At the back of a 1U power shelf, 442 mm wide, 310 deep and 43.6 high, this part closes the last 44 mm of the top and sides and the whole rear, while letting out 14 l/s of warm air, nearly all of it from two modules 105 mm wide. Measured from the middle, the front edge and the underside, it meets tray lips whose rear faces are at y = 309, with M3 threads at x = −205, 21 and 205, z = 7, and tray walls with outer faces at x = ±219.9, with M3 threads at y = 277, z = 35.5; above z = 24.5 those walls stop at y = 297.5. Below z = 16 they step out to x = ±221 and close the sides themselves, so this part's sides must end above that. A 12 mm finger must not get in, at least 35% of the rear must be open, and the sides must finish flush at x = ±221; we build 20,000 a year.

Airflow sets the wall. I pierce it with hexagons 4.9 mm across flats at a pitch of 6.5 mm, which leaves webs of 1.6 mm and opens about 42% of the wall. The two modules face roughly 3,800 mm² of holes, so 14 l/s leaves at about 3.7 m/s. No finger fits, and holes are left out round the three lower screws.

The cover is 1 mm galvanised steel, painted. The rear wall folds down from the top. At each end a tab 11 mm high turns forward inside the skirt, where the tray's wall has stopped, and one countersunk rivet joins the two. That closes the corner without welding, which would burn the zinc.

One die cuts the blank, vents and countersinks. The folds close up into a box, so they are made on a brake. All screws sit flush.

The model, in FreeCAD:

```python
"""Rear cover."""

from math import cos, radians, sin, tan
import FreeCAD as App
import Part
from FreeCAD import Vector

WIDTH, DEPTH, HEIGHT, T = 442, 310, 43.6, 1
SIDE = WIDTH / 2
SEAM_Z, SEAM_Y, SEAM_GAP = 16.2, 266, 0.3
JOGGLE = 1.1
WALL_X = SIDE - JOGGLE  # outer face of the tray's wall behind the skirts
CORNER_RIVET = (304, 31.5)
REAR_SCREW = (277, 35.5)
LIP_SCREWS = (-205, 21, 205)
LIP_SCREW_Z = 7
VENT_AF, VENT_PITCH, VENT_COLUMNS, VENT_ROWS, VENT_Z = 4.9, 6.5, 75, 5, 22.5
RIVET_D = 2.4  # blind, ISO 15978
SUNK = {RIVET_D: (2.5, 5, 120), 2.5: (2.7, 4, 90), 3: (3.6, 5, 90), 4: (4.4, 7, 90)}
BACK = (0, 1, 0)


def block(x, y, z):
    return Part.makeBox(
        abs(x[1] - x[0]), abs(y[1] - y[0]), abs(z[1] - z[0]),
        Vector(min(x), min(y), min(z)),
    )


def corner_edges(box, corners):
    """The box edge that lies farthest out in each diagonal direction."""
    return [max(box.Edges, key=lambda e: e.CenterOfMass.dot(Vector(*c))) for c in corners]


def formed(outer, inner, bends):
    """Bent sheet between two blocks, with inner bend radius T."""
    outer = outer.makeFillet(2 * T, corner_edges(outer, bends))
    inner = inner.makeFillet(T, corner_edges(inner, bends))
    return outer.cut(inner)


def countersink(body, points, normal, thread, depth=T):
    hole, head, angle = SUNK[thread]
    down = Vector(*normal) * -1
    for p in points:
        drill = Part.makeCylinder(hole / 2, depth, Vector(*p), down)
        sink = Part.makeCone(head / 2, 0, head / 2 / tan(radians(angle / 2)), Vector(*p), down)
        body = body.cut(drill.fuse(sink))
    return body


def skirted(y0, y1):
    return formed(
        block((-SIDE, SIDE), (y0, y1), (SEAM_Z, HEIGHT)),
        block((-SIDE + T, SIDE - T), (y0, y1), (SEAM_Z, HEIGHT - T)),
        [(-1, 0, 1), (1, 0, 1)],
    )


def hexagon(x, z):
    r = VENT_AF / cos(radians(30)) / 2
    corners = [Vector(x + r * cos(radians(60 * k)), DEPTH, z + r * sin(radians(60 * k)))
               for k in range(6)]
    return Part.Face(Part.makePolygon(corners + corners[:1]))


wall_x, (rivet_y, rivet_z) = SIDE - 3 * T, CORNER_RIVET
column = VENT_PITCH * cos(radians(30))
vents = [(i * column, VENT_Z + (j - VENT_ROWS / 2 + 0.25 + i % 2 / 2) * VENT_PITCH)
         for i in range(-(VENT_COLUMNS // 2), VENT_COLUMNS // 2 + 1) for j in range(VENT_ROWS)
         if j or min(abs(i * column - x) for x in LIP_SCREWS) > 8]

cover = skirted(SEAM_Y + SEAM_GAP, DEPTH)
skirt_corners = [e for e in cover.Edges
                 if e.CenterOfMass.z < SEAM_Z + 0.01 and e.Length < 2 * T]
cover = cover.makeFillet(1.5, skirt_corners)
cover = cover.cut(block((-SIDE, SIDE), (DEPTH - 2.6, DEPTH), (HEIGHT - 2.6, HEIGHT)))

# rear wall, bent down from the top
wall_span = (-wall_x + T, wall_x - T)
cover = cover.fuse(formed(
    block(wall_span, (DEPTH - 3, DEPTH), (1.5, HEIGHT)),
    block(wall_span, (DEPTH - 3, DEPTH - T), (1.5, HEIGHT - T)),
    [(0, 1, 1)],
))

# corner tabs, riveted behind the skirts
for s in (-1, 1):
    tab_z = (rivet_z - 5.5, rivet_z + 5.5)
    cover = cover.fuse(formed(
        block((s * (wall_x - 2), s * WALL_X), (rivet_y - 5, DEPTH), tab_z),
        block((s * (wall_x - 2), s * (WALL_X - T)), (rivet_y - 5, DEPTH - T), tab_z),
        [(s, 1, 0)],
    ))
    cover = countersink(cover, [(s * SIDE, *CORNER_RIVET)], (s, 0, 0), RIVET_D, JOGGLE + T)
    cover = countersink(cover, [(s * SIDE, *REAR_SCREW)], (s, 0, 0), 3)

cover = countersink(cover, [(x, DEPTH, LIP_SCREW_Z) for x in LIP_SCREWS], BACK, 3)
cover = cover.removeSplitter()
cover = cover.cut(Part.makeCompound([hexagon(x, z).extrude(Vector(0, -T, 0)) for x, z in vents]))

result = cover
Part.show(result)
```
